Please design the front of a bench box for air valves, 220 mm wide and 174 high. Datum: its lower left corner. Students must see and reach the inside.

The side walls, 6 mm thick, enter both ends with fingers 21.6 mm high, centred at z = 43, 87 and 131. An M3 x 20 screw comes through each middle finger. Two decks and a lid, all 6 mm thick, have 22 mm tabs centred at x = 44, 88, 132 and 176. Their undersides are at z = 16, 103 and 168, and the lid drops in from above.

Six air fittings with eight-sided collars, 12 mm across flats, sit at z = 155.5 and x = 23, 43, 63, 83, 123 and 143. Each is pushed with up to 20 N. Beside each, a 1.2 mm hose returns through the wall. A gamepad leg rests on a sill at z = 50. Ten a year.

Seeing inside calls for a clear sheet, and every joint here is a flat outline, so the wall is laser-cut from 6 mm acrylic. Slots are 0.4 mm larger than tabs and sheet.

Two windows, 132 mm wide, open the space above each deck. The lower one starts at z = 50 and forms the sill. At each end a 13 mm window takes the nut for the side screw. The nut, 5.5 mm across flats, can turn in it, so pliers hold it while the screw is tightened.

A round hole for each fitting would need a second one for its hose. Instead each fitting lies in the lower left corner of an octagon, 16 mm across flats, and the opposite corner stays open for the hose. Two more sides of the octagon come in to the collar, so four flats are bonded: about 80 mm², or 0.25 MPa at 20 N. The row has eight octagons at 20 mm pitch, two of them spare. Two small cutouts and two 3.4 mm holes complete it. The laser cuts the holes too: the upper one leaves only 1.3 mm below the top edge, which a drill could crack.

The model, in build123d:

```python
"""Front wall, laid flat: y is the brief's z, and z = 0 is the wall's inner face."""

import math
from build123d import *

CUT = Mode.SUBTRACT
BOND_LINE = 0.1
BOX_W = 220
BOX_H = 174
SHEET = 6
FINGER, PLAY = 22, 0.4
BASE_Z, DECK_Z, LID_Z = 16, 103, BOX_H - SHEET
TABS_X = [2 * FINGER * k for k in range(1, 5)]
SCREW_Z = BOX_H / 2
M3_FREE = 3.4
NUT_WINDOW, NUT_AT = 13, 11
UPPER_WINDOW = (114, 145)
LOWER_WINDOW = (50, 89)
WINDOW_X = 44
PORTS, PORT_X, PORT_PITCH, PORT_Z, PORT_AF = 8, 24.5, 20, 157, 16
FITTED_PORTS = (0, 1, 2, 3, 5, 6)
PORT_CORNER, CRADLE_SPREAD = 225, 67.5  # degrees: the corner in which a fitting lies, and from there to its outer bonded flats
FRONT_CUTOUTS = [(199, 145.5, 12, 7), (183, 158, 7, 8)]  # x, z, width, height
FITTING_AF = 12


def opening(x0, x1, z0, z1):
    with Locations((x0, z0)):
        Rectangle(x1 - x0, z1 - z0, align=Align.MIN, mode=CUT)


def cutout(x, z, width, height):
    opening(x - width / 2, x + width / 2, z - height / 2, z + height / 2)


def wall_joints(length, tabs, corner_notches, lid_notches=True):
    """Cuts the corner fingers, the decks' slots and the lid's notches into the wall that is being sketched."""
    for x in (0, length):
        for z, height in corner_notches:
            cutout(x, z, 2 * SHEET, height + PLAY)
    for x in tabs:
        for z in (BASE_Z, DECK_Z, LID_Z)[:2 + lid_notches]:
            opening(x - (FINGER + PLAY) / 2, x + (FINGER + PLAY) / 2, z, z + SHEET + PLAY)


def nut_window():
    """A window for an M3 nut, and the screw's way to it from an edge at x = 0."""
    opening(NUT_AT, NUT_AT + NUT_WINDOW, -NUT_WINDOW / 2, NUT_WINDOW / 2)
    opening(-1, NUT_AT + 1, -M3_FREE / 2, M3_FREE / 2)


def port_outline(fitted):
    """An octagon. Behind a fitting, two more of its sides come in to the collar, and cradle it with the corner's two"""
    with BuildSketch() as outline:
        RegularPolygon(PORT_AF / 2, 8, major_radius=False)
        if fitted:
            with Locations(*[Location((-PORT_DROP, -PORT_DROP), PORT_CORNER + side * CRADLE_SPREAD) * Pos(FITTING_AF / 2 + BOND_LINE, 0) for side in (-1, 1)]):
                Rectangle(PORT_AF, PORT_AF, align=(Align.MIN, Align.CENTER), mode=CUT)
    return outline.sketch


def long_wall_outline(upper_window, cutouts, ports=0):
    octagons = [port_outline(k in FITTED_PORTS) for k in range(ports)]
    with BuildSketch() as outline:
        Rectangle(BOX_W, BOX_H, align=Align.MIN)
        wall_joints(BOX_W, TABS_X, [(SCREW_Z + 2 * FINGER * k, FINGER) for k in (-1, 0, 1)])
        for window in (LOWER_WINDOW, upper_window):
            opening(WINDOW_X, BOX_W - WINDOW_X, *window)
        with Locations((0, SCREW_Z), Location((BOX_W, SCREW_Z), 180)):
            nut_window()
        for place in cutouts:
            cutout(*place)
        for k, octagon in enumerate(octagons):
            with Locations((PORT_X + k * PORT_PITCH, PORT_Z)):
                add(octagon, mode=CUT)
    return outline.sketch


FRONT_HOLES = [(BOX_W / 2, z + SHEET / 2) for z in (BASE_Z, LID_Z)]
PORT_DROP = (PORT_AF - FITTING_AF) / 2 / math.cos(math.pi / 8) * math.sqrt(0.5)
outline = long_wall_outline(UPPER_WINDOW, FRONT_CUTOUTS, PORTS)
holes = FRONT_HOLES

with BuildPart() as part:
    extrude(outline, amount=SHEET)
    if holes:
        with Locations(*holes):
            Hole(M3_FREE / 2)

result = part.part
```
